In a fine-adjustment table, one screw pushes to the rear but the plate it serves must move to the right. This crank turns the push through a right angle. The station is built 200 times a year.

From the pivot's axis and the base surface, in mm:

- Pivot: a shoulder screw, 5.97 across, with 8.1 under its head.
- Input: the screw's flat tip, 5.4 across, pushes toward +y at x -20, height 5. In mid position it stands at y -4.
- Output: an unhardened steel pin, ISO 2338, 6 x 28, fixed at (0, 20) with its foot at height 1. It pushes the plate toward +x at height 25 to 29.
- A spring in the plate returns everything; count on 25 N.
- Stroke 5 each way, with the same ratio all the way.
- Room toward the front: 15 from the pivot.
- Greased, indoors.

The constant ratio settles the shape. The screw's tip meets a round nose of 8 mm diameter centred 20 mm from the pivot, and the pin also stands 20 mm away, at a right angle. Both centres then move by 20 sin θ, so the ratio is 1:1 over the whole swing of about 15° each way.

I mill it from mild steel, 8 mm thick, and blacken it. The tip slides on the nose at every turn, and aluminium would wear there. The thickness leaves 0.1 mm of play under the pivot screw's head. An end mill can't cut an inner corner sharp, so the two on the input arm's front edge, at the nose and at the hub, have a radius of 3 mm. At full stroke the one at the nose stays 0.5 mm clear of the tip.

The pin is pressed into a hole reamed to 5.98 mm, with 7 mm of grip. Its load acts about 19 mm above the crank: 25 x 19 / 21.2 = 22.4 N/mm² of bending in the pin. The input arm is 6 mm wide and sees about 7 N/mm². Stiffness and the pivot's fit matter here, not strength.

CAD program (FreeCAD, mm):

```python
"""Bell crank. Turns the fine screw's push along y into a move along x."""

import FreeCAD as App
import Part
from FreeCAD import Vector

CRANK_ARM = 20
CRANK_PIN_D = 6
THICKNESS = 8


def fillet_corner(shape, u, v, radius):
    """Rounds the upright edge at (u, v)."""
    middle = Vector(u, v, THICKNESS / 2)
    edge = min(shape.Edges, key=lambda e: e.CenterOfMass.distanceToPoint(middle))
    return shape.makeFillet(radius, [edge])


corners = [(7, -7, 6), (7, CRANK_ARM + 7, 6), (-7, CRANK_ARM + 7, 6), (-7, 4, 4), (-CRANK_ARM, 4, 0), (-CRANK_ARM, -2, 0), (-9, -2, 3), (-5, -7, 0)]
points = [Vector(u, v, 0) for u, v, radius in corners]
piece = Part.Face(Part.makePolygon(points + points[:1])).extrude(Vector(0, 0, THICKNESS))
for u, v, radius in corners:
    if radius:
        piece = fillet_corner(piece, u, v, radius)

nose = Part.makeCylinder(4, THICKNESS, Vector(-CRANK_ARM, 0, 0))
piece = piece.fuse(nose).removeSplitter()
# the nose circle meets the arm's lower side at y = -2
piece = fillet_corner(piece, (4**2 - 2**2) ** 0.5 - CRANK_ARM, -2, 3)  # the cutter's radius between nose and arm

piece = piece.cut(Part.makeCylinder(6 / 2, THICKNESS, Vector(0, 0, 0)))
piece = piece.cut(Part.makeCylinder((CRANK_PIN_D - 0.02) / 2, THICKNESS, Vector(0, CRANK_ARM, 0)))

result = piece
Part.show(result)
```
